The fork swings about a robot's pitch axis and carries the roll drive below. Datum: middle of the pitch axis, in mm.

- Right: pitch reducer, pilot Ø136, face at 66, sixteen M6 and one Ø6 pin on Ø148.
- Left: bearing 60 × 85 × 13 from 53, seal 60 × 75 × 5 from 47.
- Left, 82 below: a bearing sleeve with a Ø40 seat, Ø60 body and four M5 on Ø50, face at 44.
- Two meshing Ø86 gears on those left axes, at 74 to 88, under a sealed cover.
- Inside, where the lower left axis meets the roll axis: two greased Ø38 mitre gears, each reaching 30 from that point.
- Below: roll reducer, vertical, pilot Ø124, Ø159 flange face at 154, sixteen M6 on Ø148; its back starts at 120.
- Between left and right: a fixed barrel, 88 long, tapering from Ø98 on the right to Ø87 on the left. Behind it, a Ø76 neck ends in a Ø130 flange, 122 to 135 behind the axis, with M8 screw heads on Ø110.
- Swing ±125° from straight ahead, past a Ø144 collar that starts 135 behind the axis.
- Tilting load on the roll reducer: 760 N m, 2,270 in an emergency stop.
- Splash-proof, light, 300 a year.

Everything beyond the elbow should be light, and the shape is hollow all over, so it is sand-cast in A356 and treated to T6.

The right cheek is a round plate for the reducer. The left is a closed box whose pocket holds both gears; its rim takes the cover. Between them, a drum flares into a bell that meets the roll reducer's flange with sixteen screws.

The bell's profile comes from the collar. At 125° its edge, 80.5 mm out and 147 mm down, lies 74 mm from the forearm's axis; the collar's radius is 72, so 2 mm remain. A straight drum of full width would strike.

The drum's wall is 6 mm as cast. In the hardest stop I estimate 115 MPa against a yield of 165, to be tested.

It is bored from both sides and from below. Two ports just above the drum grease the cross drive, and two reamed holes take a pin gauge for setting the axes' zeros.

CAD program (CadQuery, mm):

```python
"""Wrist fork."""

import math
import cadquery as cq

WAYS = {"+X": (1, 0, 0), "-X": (-1, 0, 0), "+Y": (0, 1, 0), "-Y": (0, -1, 0), "+Z": (0, 0, 1), "-Z": (0, 0, -1)}
COARSE = {3: 0.5, 4: 0.7, 5: 0.8, 6: 1, 8: 1.25, 10: 1.5, 12: 1.75, 16: 2, 20: 2.5}


class Holes:
    def __init__(self, way, level, spots, d, depth, tap=0, seat=0, rise=0):
        self.way, self.level, self.spots = way, level, spots
        self.d, self.depth, self.tap = d, depth, tap
        self.seat, self.rise = seat, rise


class Seat:
    def __init__(self, way, centre, d, mouth, floor, lead=0):
        self.way, self.centre, self.d = way, centre, d
        self.mouth, self.floor, self.lead = mouth, floor, lead


def ring(circle, count, start=0, centre=(0, 0)):
    return [polar(circle / 2, start + 360 * k / count, centre) for k in range(count)]


def polar(radius, angle, centre=(0, 0)):
    return centre[0] + radius * math.cos(math.radians(angle)), centre[1] + radius * math.sin(math.radians(angle))


def both(*spots):
    """The spots and their mirror images in the first coordinate."""
    return [(side * u, v) for u, v in spots for side in (1, -1)]


def oblong(u0, u1, v0, v1, radius=0):
    return [(u0, v0, radius), (u1, v0, radius), (u1, v1, radius), (u0, v1, radius)]


def tapped(way, level, spots, d, depth, through=0, pitch=0, seat=0, rise=0):
    """Tapped holes: drilled three pitches deeper than the thread, or through so much metal."""
    pitch = pitch or COARSE[d]
    return Holes(way, level, spots, round(d - pitch, 1), through or depth + 3 * pitch, (d, pitch, depth), seat, rise)


def zero_hole(way, level, spot, depth=9):
    """One of the two reamed holes, on either side of a joint, that a pin gauge enters only at the axis's home position"""
    return Holes(way, level, [spot], 6, depth)


DRAFT = 2
STOCK = 3  # on the machined faces of castings
TIGHT = 0.02
CENTRE = (0, 0)
PORT = dict(d=10, pitch=1)  # grease ports, M10 x 1
BARREL = 44
PITCH_PILOT = 136
PITCH_FLANGE_D = 159
COVER_PILOT = 124
PITCH_STACK = (50, 66, 86, 98)  # reducer case: face, flange from and to, back
PITCH_CASE_CIRCLE = 148
PITCH_CASE_SCREWS = Holes("+Z", 96, ring(PITCH_CASE_CIRCLE, 16, 11.25), 6.6, 30)
PITCH_CASE_DOWELS = Holes("-Z", PITCH_STACK[1], ring(PITCH_CASE_CIRCLE, 2), 6, 11)
CROSS_DROP = 82  # cross shaft under the pitch axis
CHEEK_IN = 47
CHEEK_FLOOR = 65.5
CHEEK_OUT = 97
FORK_BEARING, FORK_SEAL = 53, (60, 75, 5)
CHEEK = [(38, -142, 14), (62, -90, 30), (62, 26, 16), (30, 61, 16), (-30, 61, 16), (-62, 26, 16), (-62, -90, 30), (-38, -142, 14)]
CHEEK_ROOM_D = 92
CHEEK_TAPS = tapped("+Y", CHEEK_OUT, both((27, 48), (53.5, -20), (53.5, -75), (30, -129)), 5, 12)
ROLL_PILOT, ROLL_FLANGE_D, ROLL_BACK = COVER_PILOT, PITCH_FLANGE_D, (104, 60)  # the back of its case: across, and its end, under the cross shaft
ROLL_STACK = (38, 72, 92, 94)  # reducer, measured down from the cross shaft: top, flange from and to, output face
ROLL_CASE_SCREWS = Holes("+Z", ROLL_STACK[2], PITCH_CASE_SCREWS.spots, 6.6, ROLL_STACK[2] - ROLL_STACK[1])
FORK_DRUM_D, FORK_DRUM_WALL = 120, 6
FORK_BELL = [(FORK_DRUM_D / 2, -125), (66.5, -137), (80.5, -147)]  # the drum flares out to the reducer's flange, and clears the forearm's collar
CARTRIDGE_SEAT = 40


def on(way, level, spot=CENTRE):
    """The plane of a face that looks that way, with its origin at the spot."""
    axis = "XYZ".index(way[1])
    origin = (*spot[:axis], level, *spot[axis:])
    return cq.Plane(origin, (0, 1, 0) if way[1] == "X" else (1, 0, 0), WAYS[way])


def outline(points, plane):
    """Closed wire of a polygon whose corners (u, v, radius) may be rounded."""
    flat = [cq.Vector(p[0], p[1]) for p in points]
    wire = cq.Workplane(plane)
    for k, (a, p, b, given) in enumerate(zip(flat[-1:] + flat, flat, flat[1:] + flat[:1], points)):
        u, v, r = (a - p).normalized(), (b - p).normalized(), given[2] if len(given) > 2 else 0
        angle = u.getAngle(v) / 2
        start = p + u * (r / math.tan(angle)) if r else p
        wire = wire.lineTo(start.x, start.y) if k else wire.moveTo(start.x, start.y)
        if r:
            middle = p + (u + v).normalized() * (r / math.sin(angle) - r)
            end = p + v * (r / math.tan(angle))
            wire = wire.threePointArc((middle.x, middle.y), (end.x, end.y))
    return wire.close()


def spin(points, plane):
    """Revolves a half section (radius, z), whose corners may be rounded, about the plane's normal."""
    section = cq.Plane(plane.origin, plane.xDir, plane.yDir * -1)
    return outline(points, section).revolve(360, (0, 0, 0), (0, 1, 0))


def bore(body, *seats):
    """Machined faces, recesses and bores, with the lead-in chamfer at the mouth."""
    for seat in seats:
        r, depth = seat.d / 2, abs(seat.mouth - seat.floor)
        mouth = [(r, -seat.lead), (r + seat.lead, 0)] if seat.lead else [(r, 0)]
        body = body.cut(spin([(0, -depth), (r, -depth), *mouth, (0, 0)], on(seat.way, seat.mouth, seat.centre)))
    return body


def drill(body, *patterns):
    """Patterns of plain, counterbored, reamed or tapped holes."""
    for holes in patterns:
        r = holes.d / 2
        wall = [(r, -holes.depth), (r, 0)]
        if holes.tap:
            d, _, length = holes.tap
            wall = [(r, -holes.depth), (r, -length)] * (length < holes.depth) + [(d / 2, -length), (d / 2, 0)]
        if holes.seat:
            wall += [(holes.seat / 2, 0), (holes.seat / 2, holes.rise)]
        section = [(0, -holes.depth), *wall, (0, holes.rise)]
        cutters = [spin(section, on(holes.way, holes.level, spot)).val() for spot in holes.spots]
        body = body.cut(cq.Compound.makeCompound(cutters))
    return body


def inset(points, by):
    """An anticlockwise outline drawn in all round."""
    flat, out = [cq.Vector(p[0], p[1]) for p in points], []
    for a, p, b, given in zip(flat[-1:] + flat, flat, flat[1:] + flat[:1], points):
        m, n = (cq.Vector(0, 0, 1).cross(side).normalized() for side in (p - a, b - p))
        q = p + (m + n) * (by / (1 + m.dot(n)))
        out.append((q.x, q.y, *(max(r - by, 2) for r in given[2:] if r)))
    return out


def drafted(points, parting, end, taper=DRAFT):
    """A side outline (x, z) drawn out with draft from y = parting to y = end."""
    far = inset(points, abs(end - parting) * math.tan(math.radians(taper)))
    wires = [outline(points, on("-Y", parting)).val(), outline(far, on("-Y", end)).val()]
    return cq.Workplane(obj=cq.Solid.makeLoft(wires, True))


def boss(way, root, spot, d, height):
    """A drafted round boss, d across at its top."""
    return spin([(0, 0), (d / 2 + height * math.tan(math.radians(DRAFT)), 0), (d / 2, height), (0, height)], on(way, root, spot))


CROSS = (0, -CROSS_DROP)
FORK_FOOT = -CROSS_DROP - ROLL_STACK[1]
FORK_RIGHT = [Seat("-Y", CENTRE, PITCH_PILOT, -PITCH_STACK[1], 1 - CHEEK_IN, 1)]
FORK_LEFT = [Seat("+Y", CENTRE, CHEEK_ROOM_D - 3, CHEEK_FLOOR + 6, CHEEK_FLOOR), Seat("+Y", CROSS, CHEEK_ROOM_D - 3, CHEEK_FLOOR + 6, CHEEK_FLOOR),
             Seat("+Y", CENTRE, 85 - TIGHT, CHEEK_FLOOR, FORK_BEARING, 0.5), Seat("+Y", CENTRE, FORK_SEAL[1], FORK_BEARING, CHEEK_IN - 1, 0.5),
             Seat("+Y", CROSS, 61, CHEEK_FLOOR, BARREL), Seat("+Y", CROSS, CARTRIDGE_SEAT, BARREL, 8, 0.5)]
FORK_FACED = oblong(-110, 110, -132, 110)  # the pitch reducer's face ends above the bell
FORK_UNDER = [Seat("-Z", CENTRE, ROLL_FLANGE_D + 6, FORK_FOOT - 10, FORK_FOOT), Seat("-Z", CENTRE, ROLL_PILOT, FORK_FOOT, 1 - CROSS_DROP - ROLL_BACK[1], 1)]
FORK_PITCH_TAPS = tapped("-Y", -PITCH_STACK[1], PITCH_CASE_SCREWS.spots, 6, 17)
FORK_DOWELS = Holes("-Y", -PITCH_STACK[1], PITCH_CASE_DOWELS.spots[:1], 6 - TIGHT, 15)
FORK_CARTRIDGE_TAPS = tapped("+Y", BARREL, ring(50, 4, 45, CROSS), 5, 12.5)
FORK_ROLL_TAPS = tapped("-Z", FORK_FOOT, ROLL_CASE_SCREWS.spots, 6, 14, 15.5)
FORK_PORTS = [tapped(way, side * 32, [(0, -89)], depth=9, through=16, seat=17, rise=4, **PORT) for way, side in (("+X", 1), ("-X", -1))]
FORK_ZEROS = [zero_hole("+X", 62, (58, 0)), zero_hole("-X", -FORK_DRUM_D / 2, (0, -111), 6)]


def wrist_fork_skin():
    skin = (
        boss("-Y", -CHEEK_IN, CENTRE, 170, PITCH_STACK[1] + STOCK - CHEEK_IN)
        .union(drafted([(-36, -128, 10), (36, -128, 10), (76, -30), (-76, -30)], -CHEEK_IN, -PITCH_STACK[1] - STOCK))
        .union(drafted(CHEEK, CHEEK_IN, CHEEK_OUT + STOCK, taper=1.2))
        .union(spin([(0, -50), (27, -50), (27, 22), (35, 30), (35, 50), (0, 50)], on("+Y", 0, CROSS)))
        .union(spin([(0, FORK_FOOT - STOCK), (FORK_BELL[-1][0], FORK_FOOT - STOCK), *FORK_BELL[::-1],
                     (FORK_DRUM_D / 2, -102, 8), (34, -100, 6), (26, -84), (0, -84)], on("+Z", 0)))
    )
    for port in FORK_PORTS:
        skin = skin.union(boss(port.way, 0, port.spots[0], 24, abs(port.level) + 1.5))
    return skin


def wrist_fork_rooms():
    plane = cq.Plane((0, CHEEK_FLOOR + 2, -CROSS_DROP / 2), (0, 0, 1), (0, 1, 0))
    pilot, floor, drum = ROLL_PILOT / 2 - STOCK, FORK_UNDER[1].floor - STOCK, FORK_DRUM_D / 2 - FORK_DRUM_WALL
    return (
        cq.Workplane(plane).slot2D(CROSS_DROP + CHEEK_ROOM_D, CHEEK_ROOM_D).extrude(60)
        .union(spin(oblong(0, FORK_SEAL[1] / 2 - STOCK, CHEEK_IN - 1, 70), on("+Y", 0)))
        .union(spin([(0, -22), (21, -22, 4), (21, 24), (18, 27), (18, 70), (0, 70)], on("+Y", 0, CROSS)))
        .union(spin([(0, -170), (pilot, -170), (pilot, floor), (drum, floor), (drum, -117, 4), (22.5, -117), (22.5, -90), (0, -90)], on("+Z", 0)))
        .union(spin(oblong(0, PITCH_PILOT / 2 - STOCK, -100, -CHEEK_IN), on("+Y", 0)))
    )


fork = (
    wrist_fork_skin()
    .cut(wrist_fork_rooms())
    .cut(outline(FORK_FACED, on("-Y", -PITCH_STACK[1])).extrude(STOCK + 1))
    .cut(cq.Workplane(on("+Y", CHEEK_OUT)).rect(400, 400).extrude(STOCK + 1))
)
fork = bore(fork, *FORK_RIGHT, *FORK_LEFT, *FORK_UNDER)
fork = drill(fork, FORK_PITCH_TAPS, FORK_DOWELS, FORK_CARTRIDGE_TAPS, FORK_ROLL_TAPS, CHEEK_TAPS, *FORK_PORTS, *FORK_ZEROS)

result = fork
```
